- In each pole of a 60 A, 600 V switch, this part joins the switch's outgoing side to a fuse clip. Yearly need: 6,000.
- Everything is measured from the clip's M5 screw and the front face of the insulating deck on which the part lies.
- The clip's foot, 20 x 14 mm, is clamped on top of it by that screw.
- Two ribs, 20.4 mm apart, stand beside the screw from 9.5 mm below it to 7.5 mm above.
- On the left side only, seen from the front, a fuse stop stands 10.2 mm from the centre line, 5.5 to 14.5 mm above the screw.
- The moving contacts are two sprung plates. They come from the front and grip an upright blade centred 23 mm above the screw, 31 to 39 mm ahead of the deck, with about 10 N a side. The space for its thickness is 3.7 mm.
- Stay within 3.5 A/mm². It must stand switching arcs at its tip and 40 °C air.

A flat foot under the clip and an upright blade for the moving plates can be one bent piece, so the only joint is the clamped one. I stamp it from 2.5 mm ETP copper and silver it for the sliding contact.

The foot is 20 mm wide and sits between the ribs with 0.2 mm each side. That keeps the blade from twisting when the single screw is tightened through its 5.5 mm hole.

From 8.8 mm above the screw, 1.3 mm past the ribs, the foot steps out to 13.2 mm from centre. It does so on the side without the fuse stop. This makes a neck 8.2 mm wide beside the blade: 60/(8.2 x 2.5) = 2.9 A/mm², the tightest place in the part. A 2.2 mm gap below the blade's edge lets it bend without tearing the foot.

The blade is 10 mm wide and 39 mm high, so the plates grip its last 8 mm. Its tip has 2 mm corner radii.

The model, in FreeCAD:

```python
"""Load contact."""

import math

import FreeCAD as App
import Part
from FreeCAD import Vector

RAIL_Y = 50
BAR_T = 2.5
BAR_W = 20
LINE_CLIP_Z = 237.5
SWITCH_Z, BLADE_W, BLADE_PITCH, BLADE_TIP = 272, 10, 23, 89


def bent(length, height, t, y):
    """Section of sheet bent up from a foot, in the XZ plane at y; the inside radius is t."""
    cx, cz = 1.5 * t, 2 * t  # centre of the bend

    def point(x, z):
        return Vector(x, y, z)

    def bend(r):
        d = r * math.sqrt(0.5)
        return Part.Arc(point(cx - r, cz), point(cx - d, cz - d), point(cx, cz - r)).toShape()

    outer = [point(cx, 0), point(length, 0), point(length, t), point(cx, t)]
    blade = [point(t / 2, cz), point(t / 2, height), point(-t / 2, height), point(-t / 2, cz)]
    edges = Part.makePolygon(outer).Edges + [bend(t)] + Part.makePolygon(blade).Edges + [bend(2 * t)]
    return Part.Face(Part.Wire(edges))


def outline(points):
    """A polygon."""
    corners = [Vector(x, y, 0) for x, y in points]
    return Part.Face(Part.makePolygon(corners + corners[:1]))


def make_fixed_contact(foot, holes, d, height):
    """A foot with a blade bent up from it, about the blade's root."""
    contact = outline(foot).extrude(Vector(0, 0, BAR_T))
    blade = bent(6, height, BAR_T, -BLADE_W / 2).extrude(Vector(0, BLADE_W, 0))
    tip = [e for e in blade.Edges
           if abs(e.CenterOfMass.z - height) < 0.01 and abs(e.CenterOfMass.y) > BLADE_W / 2 - 0.01]
    blade = blade.makeFillet(2, tip)
    contact = contact.fuse(blade).removeSplitter()
    for x, y in holes:
        contact = contact.cut(Part.makeCylinder(d / 2, BAR_T + 2, Vector(x, y, -1)))
    return contact


y, w = LINE_CLIP_Z - SWITCH_Z + BLADE_PITCH / 2, BLADE_W / 2
foot = [(-BAR_W / 2, y - 9), (BAR_W / 2, y - 9), (BAR_W / 2, -14.2), (13.2, -14.2), (13.2, w), (5, w), (5, -w - 2.2), (1.2, -w - 6), (-BAR_W / 2, -w - 6)]

result = make_fixed_contact(foot, [(0, y)], 5.5, BLADE_TIP - RAIL_Y)
Part.show(result)
```
